- Carries a rack battery cartridge: ten blocks, 18.4 kg, in two rows. It slides in a steel bay, so nothing may stand proud outside. 30,000 a year.
- Datum, mm: x from mid-width, y from the front, z from the underside.
- Bay: 205 wide; top rails reach down to z 75, 9 wide left, 14 right.
- Blocks: up to 71 high.
- Front wall: 3.4 holes at y 7; sides z 7.2 and 64, floor x -60, -8, 78.
- Rear wall, removable: outer faces y 584 (left), x 0, y 505 (right). Holes for M3 on y 505 at x 93.3 (z 10, 64) and x 50 (z 8.6); on x 0 at y 535 and 565 (z 8.6). M3 threads in its left flange at y 577, z 10 and 64.
- Lid: skirts' inner faces x -90.8 and 85.8. Fingers 7.2 wide, mid-height z 73.5, slide back 7 to end at y 38.7, 254.7, 470.7, and 570.7 on the left only.

Floor, sides, ledges and upstands are one sheet of galvanised DX51D, 1.21 mm thick. The ledges' tops at z 74 pass 1 mm under the rails. Below them 71.6 mm remains for a 71 mm block.

The upstands stand 0.6 mm inside the lid's skirts. Each has 16.5 mm slots, long enough for a finger to drop in and slide 7 mm under a hook. The hook lies 0.5 mm above the finger, and a 2 x 1 mm ramp draws the finger down.

The right rear corner is cut out to follow the stepped wall. Two floor lips, 50 mm wide, and a 14 mm side flange back that wall. They carry tapped M3 collars, which give 2.4 mm of thread where the sheet alone has 1.2. Rivet and side-screw holes are countersunk, so the heads don't scrape in the bay.

A progressive die pierces the blank and bends ledges and lips. The long sides are folded last on a brake, with a gooseneck punch that clears the ledges.

The part in CadQuery (millimetres):

```python
"""Tray."""

import cadquery as cq

T = 1.21  # 18 gauge; a bend has an inside radius of one thickness
MID, BEND = T / 2, 2 * T
SIDE, HEIGHT, LONG, SHORT, STEP_X = 101.5, 79, 584, 505, 0
LEDGE_Z = 74
RIM_Z = 77.6
SHOULDER_Z = 71
SIDE_START = 1.3
RIGHT_END, TAIL_EDGE = SHORT - T - BEND, STEP_X - T - BEND
FLANGE = 14
FLOOR_LIP_H = 15
FLOOR_LIPS = ((25, 75), (525, 575))  # along x behind the short row, along y at the step
LID_X = (-92, 87)
PLAY = 0.6  # between the skirts and what they cover
UPSTAND_X = (LID_X[0] + T + PLAY + MID, LID_X[1] - T - PLAY - MID)
NOTCH, NOTCH_FIRST, NOTCH_PITCH = 19, 21, 216
NOTCH_Y = [NOTCH_FIRST + k * NOTCH_PITCH for k in range(3)]
HOOKS_Y = (NOTCH_Y + [LONG - 31], NOTCH_Y)  # left, right
FINGER_Z = 73.5
FINGER_W = 7.2
HOOK_L, HOOK_RAMP, HOOK_PLAY, RELIEF, LID_SLIDE = 7.2, (2, 1), 0.5, 1.3, 7
LID_SINK = 5.8
LID_HOLE = 4
WALL_THREAD = 3
COLLAR_H = 1.2
RIVET_HOLE = 3.4
RIVET_SINK = 6
RIVET_CONE = 120
RIVET_IN, RIVET_Z = 7, (7.2, 64)
FLOOR_RIVET_X = (-60, -8, 78)
REAR_SCREW_Z, LIP_SCREW_Z, LIP_SCREW_IN = (10, 64), 8.6, 10
DOWN = (0, 0, -1)
LEFT = (-1, 0, 0)
RIGHT = (1, 0, 0)
AFT = (0, 1, 0)


def across(y):
    """Sketched in (x, z), extruded toward the front."""
    return cq.Workplane("XZ", origin=(0, y, 0))


def bent(plane, length, *centre_line):
    """Sheet folded squarely along a centre line, as long as given from its plane."""
    points = [cq.Vector(*p) for p in centre_line]
    setback = 1.5 * T
    sheet = None
    # Up one face of the sheet and back down the other
    for line in (points, points[::-1]):
        legs = [(b - a).normalized() for a, b in zip(line, line[1:])]
        sides = [cq.Vector(-leg.y, leg.x) * MID for leg in legs]
        if sheet is None:
            start = line[0] + sides[0]
            sheet = plane.moveTo(start.x, start.y)
        for k, corner in enumerate(line[1:-1]):
            bend_start = corner - legs[k] * setback + sides[k]
            bend_end = corner + legs[k + 1] * setback + sides[k + 1]
            sheet = sheet.lineTo(bend_start.x, bend_start.y).tangentArcPoint((bend_end.x, bend_end.y), relative=False)
        near, far = line[-1] + sides[-1], line[-1] - sides[-1]
        sheet = sheet.lineTo(near.x, near.y).lineTo(far.x, far.y)
    return sheet.close().extrude(length)


def slab(xs, ys, zs):
    size = [abs(b - a) for a, b in (xs, ys, zs)]
    return cq.Workplane("XY").box(*size, centered=False).translate((min(xs), min(ys), min(zs)))


def face_at(point, outward):
    return cq.Plane(origin=point, normal=outward)


RIVET_SEATS = [face_at((s * SIDE, RIVET_IN, z), (s, 0, 0)) for s in (1, -1) for z in RIVET_Z]
FLOOR_SEATS = [face_at((x, RIVET_IN, 0), DOWN) for x in FLOOR_RIVET_X]
SIDE_SEATS = [face_at((-SIDE, LONG - RIVET_IN, z), LEFT) for z in REAR_SCREW_Z]
REAR_SEATS = [*[face_at((SIDE - RIVET_IN - T, SHORT, z), AFT) for z in REAR_SCREW_Z], face_at((sum(FLOOR_LIPS[0]) / 2, SHORT, LIP_SCREW_Z), AFT),
              *[face_at((STEP_X, y, LIP_SCREW_Z), RIGHT) for y in (FLOOR_LIPS[1][0] + LIP_SCREW_IN, FLOOR_LIPS[1][1] - LIP_SCREW_IN)]]


def tapped_collar(seat):
    """Drawn out of the second sheet under a screw's seat."""
    return cq.Workplane(seat).workplane(offset=-2 * T).circle((WALL_THREAD + T) / 2).extrude(-COLLAR_H)


# Floor, sides, ledges and upstands; the right rear corner is stepped
tray = bent(across(LONG), LONG - SIDE_START, (UPSTAND_X[0], RIM_Z), (UPSTAND_X[0], LEDGE_Z - MID), (MID - SIDE, LEDGE_Z - MID), (MID - SIDE, MID),
            (SIDE - MID, MID), (SIDE - MID, LEDGE_Z - MID), (UPSTAND_X[1], LEDGE_Z - MID), (UPSTAND_X[1], RIM_Z))
tray = tray.cut(slab((TAIL_EDGE, SIDE), (RIGHT_END, LONG), (0, HEIGHT)))

# Slots for the lid's fingers, each under a hook with a ramp
for x, outside, places in zip(UPSTAND_X, (LID_X[0] - HOOK_PLAY, LID_X[1] + HOOK_PLAY), HOOKS_Y):
    for y in places:
        end, under = y + NOTCH + HOOK_PLAY, FINGER_Z + MID + HOOK_PLAY
        entry, tip = y + NOTCH - RELIEF - FINGER_W - LID_SLIDE - HOOK_PLAY, end - HOOK_L
        hook = (
            cq.Workplane("YZ", origin=(x, 0, 0))
            .polyline([(end, RIM_Z), (tip, RIM_Z), (tip, under + HOOK_RAMP[1]), (tip + HOOK_RAMP[0], under),
                       (end - RELIEF, under), (end - RELIEF, LEDGE_Z + T), (end, LEDGE_Z + T)])
            .close()
            .extrude(MID, both=True)
        )
        tray = tray.cut(slab((2 * x - outside, outside), (entry, end), (SHOULDER_Z, HEIGHT))).union(hook)

# Flange and lips for the rear wall
tray = tray.union(bent(cq.Workplane("XY", origin=(0, 0, BEND + T)), SHOULDER_Z - BEND - 2 * T,
                       (SIDE - MID, RIGHT_END - 5), (SIDE - MID, SHORT - 3 * MID), (SIDE - FLANGE - T, SHORT - 3 * MID)))
(x0, x1), (y0, y1) = FLOOR_LIPS
tray = tray.union(bent(cq.Workplane("YZ", origin=(x0, 0, 0)), x1 - x0,
                       (RIGHT_END - 5, MID), (SHORT - 3 * MID, MID), (SHORT - 3 * MID, FLOOR_LIP_H)))
tray = tray.union(bent(across(y1), y1 - y0, (TAIL_EDGE - 5, MID), (STEP_X - 3 * MID, MID), (STEP_X - 3 * MID, FLOOR_LIP_H)))

for seat in RIVET_SEATS + FLOOR_SEATS:
    tray = tray.copyWorkplane(cq.Workplane(seat)).cskHole(RIVET_HOLE, RIVET_SINK, RIVET_CONE, 3 * T)
for seat in SIDE_SEATS:
    tray = tray.copyWorkplane(cq.Workplane(seat)).cskHole(LID_HOLE, LID_SINK, 90, 3 * T)
for seat in REAR_SEATS:
    tray = tray.union(tapped_collar(seat)).copyWorkplane(cq.Workplane(seat)).hole(WALL_THREAD, 4 * T)

result = tray
```
